Air leaves a robot vacuum's dirt bin through this part, which holds back hair and crumbs and carries the fine filter behind them. It fits a 91 × 56 mm opening in the bin's rear wall, about 3 mm thick; depths count from the wall's outer face, inward negative. The filter is a pleated cartridge in a felt frame, 88 × 53 × 14 mm. Outside, a fixed 4 mm foam gasket just reaches the wall's face, and the bin slides past it, upright, each time it is emptied. The fan pulls with 1.4 kPa at most. Owners take the part out by hand to clean it. 100,000 are made a year.

The screen has to snap in and out of the bin by hand, so it is moulded in ABS, which flexes enough for that.

It is a basket, 90.8 × 55.8 mm with 1.5 mm walls, that reaches 40 mm into the bin. Its end is a mesh of 1.9 mm square holes, 3.6 mm apart, with bars of 0.9 mm at the narrowest. If the mesh clogs, 1.4 kPa push on it with 7 N. That bends the 1.5 mm plate to about 1 MPa, or 4 MPa across the bars.

The filter presses in from outside and stops on four ribs at −13 mm, well clear of the mesh, so air spreads over all its pleats.

A flange 1.3 mm thick laps the wall and sinks into the gasket. Its edge is bevelled at 50° to ride onto the foam. The foam reaches the wall, so a bevel that started 0.7 mm up would let it meet a square edge first and tear. The bevel therefore starts at 0.2 mm, just enough to spare the rim a feather edge; the flange still keeps a flat face 4.9 mm wide for the gasket. Two beads, 12 mm wide, snap behind the wall; slides form them.

The part in build123d (millimetres):

```python
"""Filter screen."""

import math
from functools import cache
from build123d import *

BIN_WALL = 2.4
FILTER_DEPTH = 13
SCREEN_BEAD_W = 12
SCREEN = (91, 56)
SCREEN_DEPTH = 40
SCREEN_PITCH = 3.6
SCREEN_HOLE = 1.9
SCREEN_FIELD = (-8, 8, -25.5, -18)  # a plain field in the mesh
SIDES = (1, -1)


def polar(r, degrees):
    return r * math.cos(math.radians(degrees)), r * math.sin(math.radians(degrees))


def grown(limits, by):
    x0, x1, y0, y1 = limits
    return x0 - by, x1 + by, y0 - by, y1 + by


def centred(width, height):
    return -width / 2, width / 2, -height / 2, height / 2


def outline(points, r=0):
    with BuildSketch() as sketch:
        Polygon(*(points if sum(a[0] * b[1] - a[1] * b[0] for a, b in zip(points, [*points[1:], points[0]])) > 0 else points[::-1]), align=None)
        if r:
            fillet(sketch.vertices(), r)
    return sketch.face()


def rect(limits, r=0):
    x0, x1, y0, y1 = limits
    return outline([(x0, y0), (x1, y0), (x1, y1), (x0, y1)], r)


def prism(face, z0, z1, draft=0.6):
    """The face drawn from z0 to z1. It has its size at z0 and narrows by the draft, or widens if that is negative."""
    if not draft:
        return Solid.extrude(Pos(0, 0, z0) * face, (0, 0, z1 - z0))
    straight = prism(face, z0, z1, 0)
    walls = [f for f in straight.faces() if abs(f.normal_at().Z) < 0.01]
    return straight.draft(walls, Plane((0, 0, z0), z_dir=(0, 0, z1 - z0)), draft)


def block(limits, z0, z1, r=0, draft=0.6):
    return prism(rect(limits, r), z0, z1, draft)


def across(face, x0, x1, draft=0):
    """A section given in y and z, drawn along x."""
    return Plane.YZ * prism(face, x0, x1, draft)


def cut(*solids):
    add(list(solids), mode=Mode.SUBTRACT)


@cache
def make_filter_screen():
    with BuildPart() as screen:
        basket, flange = grown(centred(*SCREEN), -0.1), grown(centred(*SCREEN), 4.6)
        add([block(basket, 0, -SCREEN_DEPTH, 3), block(flange, 0, 0.2, 5.6, 0), block(flange, 0.2, 1.3, 5.6, 50)])  # the bevel rides onto the gasket, so it starts close to the wall
        fillet(screen.faces().sort_by(Axis.Z)[0].edges(), 1)
        y, z = SCREEN[1] / 2, -BIN_WALL - 0.85
        bead = across(outline([(y - 0.6, z + 0.6), (y + 0.45, z - 0.45), (y + 0.45, z - 0.8), (y - 0.6, z - 3)]), -SCREEN_BEAD_W / 2, SCREEN_BEAD_W / 2)
        add([bead, bead.mirror(Plane.XZ)])  # they snap behind the bin's wall
        cut(block(grown(centred(*SCREEN), -1.6), 1.3, 1.5 - SCREEN_DEPTH, 1.6))
        add([block((x - 0.6, x + 0.6, *sorted((side * (y - 3), side * (y - 1.3)))), -FILTER_DEPTH, 1 - SCREEN_DEPTH, draft=-0.55) for x in (-30, 30) for side in SIDES])  # the filter stops on these ribs
        hole = prism(outline([polar(SCREEN_HOLE / math.sqrt(2), 90 * k) for k in range(4)]), -SCREEN_DEPTH - 0.5, 2 - SCREEN_DEPTH, 0)
        x0, x1, _, y1 = grown(SCREEN_FIELD, SCREEN_HOLE)
        cut(*(place * hole for place in HexLocations(SCREEN_PITCH / 2, 26, 13).local_locations if not (x0 < place.position.X < x1 and place.position.Y < y1)))
        cut(block(SCREEN_FIELD, -SCREEN_DEPTH, 0.25 - SCREEN_DEPTH, 1, 0))
    return screen.part


result = make_filter_screen()
```
